- Turns a lead screw's rotation into the pull that closes a gripper.
- Screw: steel, Tr8x1.5, greased, 400 rpm. Load: up to 715 N along the axis, over 8.95 mm of travel.
- Datum: the nut's underside, z = 0. At one end of the travel the screw's full thread reaches only to z = 10.8.
- A yoke, 7 mm thick, lies on the nut's flange at z = 3.5 and is pulled down by it. It has a 12.2 mm hole in the middle and holes for four M3 x 10 screws on an 18 mm circle, at 60, 120, 240 and 300°.
- Levers sweep past 15.5 mm above the underside.
- With the nut already on the screw, four M2.5 countersunk screws go down past its flange, at x = ±10.96 and y = ±5.58. Their heads are 5.6 mm across.
- 0.3 mm past the other end of the travel the underside meets a buffer ring, 9 mm inside and 17 mm outside.
- 3 million cycles, 5 to 55 °C; grease is dropped in from above.
- Needed: 400 a year.

Sliding under load against steel calls for phosphor bronze. Thread, body and flange seat are turned in one chucking, so the flange pulls square to the thread.

The thread is pressed hardest at the end of travel where the screw's full thread reaches only to z = 10.8. The chamfer at the nut's mouth takes 0.3 mm of this, so 10.5 mm engage. Each millimetre has π x 7.25 x 0.75 / 1.5 = 11.4 mm² of flank, so 715 N gives 715 / 120 = 6.0 MPa. The nut is 15 mm long, just under the levers; more length would not help there. In that same position its bore stands about 3 mm above the screw's end and makes a cup for the grease.

The 12 mm body has 0.1 mm of room all round in the yoke, so the nut finds its own centre on the screw before it is tightened. The flange, 24 mm across with flats at 16 mm, is 3.5 mm thick and takes 3 mm of each M3 screw, at 179 N apiece.

The model, in FreeCAD:

```python
"""Lead nut. The flange stands on z = 0. With the fingers open, the bore above the screw's end takes the grease."""

from math import cos, radians, sin

import FreeCAD as App
import Part
from FreeCAD import Vector

LEAD_IN = 0.3  # chamfer of hole mouths
SCREW_D = 8
NUT_D, NUT_L, NUT_FLANGE_D, NUT_FLANGE_T, NUT_FLATS, NUT_CIRCLE, NUT_EDGE = 12, 15, 24, 3.5, 16, 18, 0.5  # flanged bronze nut
UP = Vector(0, 0, 1)
DOWN = Vector(0, 0, -1)


def on_circle(d, *angles):
    return [(d / 2 * cos(radians(a)), d / 2 * sin(radians(a))) for a in angles]


def at_height(points, z):
    return [Vector(x, y, z) for x, y in points]


NUT_SCREWS = on_circle(NUT_CIRCLE, 60, 120, 240, 300)


def drill(part, d, depth, at, way, mouth=LEAD_IN):
    """Cuts a set of through holes, with mouth chamfer, from the part."""
    r = d / 2
    for p in at:
        part = part.cut(Part.makeCylinder(r, depth, p, way))
        part = part.cut(Part.makeCone(r + mouth, r, mouth, p, way))
    return part


def far_mouths(part, d, depth, at, way, mouth=LEAD_IN):
    """Chamfers the same through holes at their other end."""
    r = d / 2
    for p in at:
        part = part.cut(Part.makeCone(r + mouth, r, mouth, p + way * depth, -way))
    return part


flange = Part.makeCylinder(NUT_FLANGE_D / 2, NUT_FLANGE_T)
flats = Part.makeBox(NUT_FLATS, 2 * NUT_FLANGE_D, NUT_FLANGE_T, Vector(-NUT_FLATS / 2, -NUT_FLANGE_D, 0))
nut = flange.common(flats).fuse(Part.makeCylinder(NUT_D / 2, NUT_L)).removeSplitter()
nut = nut.Solids[0]
nut = nut.makeChamfer(NUT_EDGE, [e for e in nut.Edges if e.CenterOfMass.z > NUT_L - 0.01])

nut_thread = (SCREW_D, NUT_L, [Vector(0, 0, NUT_L)], DOWN)
nut = drill(nut, *nut_thread)
nut = far_mouths(nut, *nut_thread)
nut = drill(nut, 3, NUT_FLANGE_T, at_height(NUT_SCREWS, 0), UP, 0.1)

result = nut.removeSplitter()
Part.show(result)
```
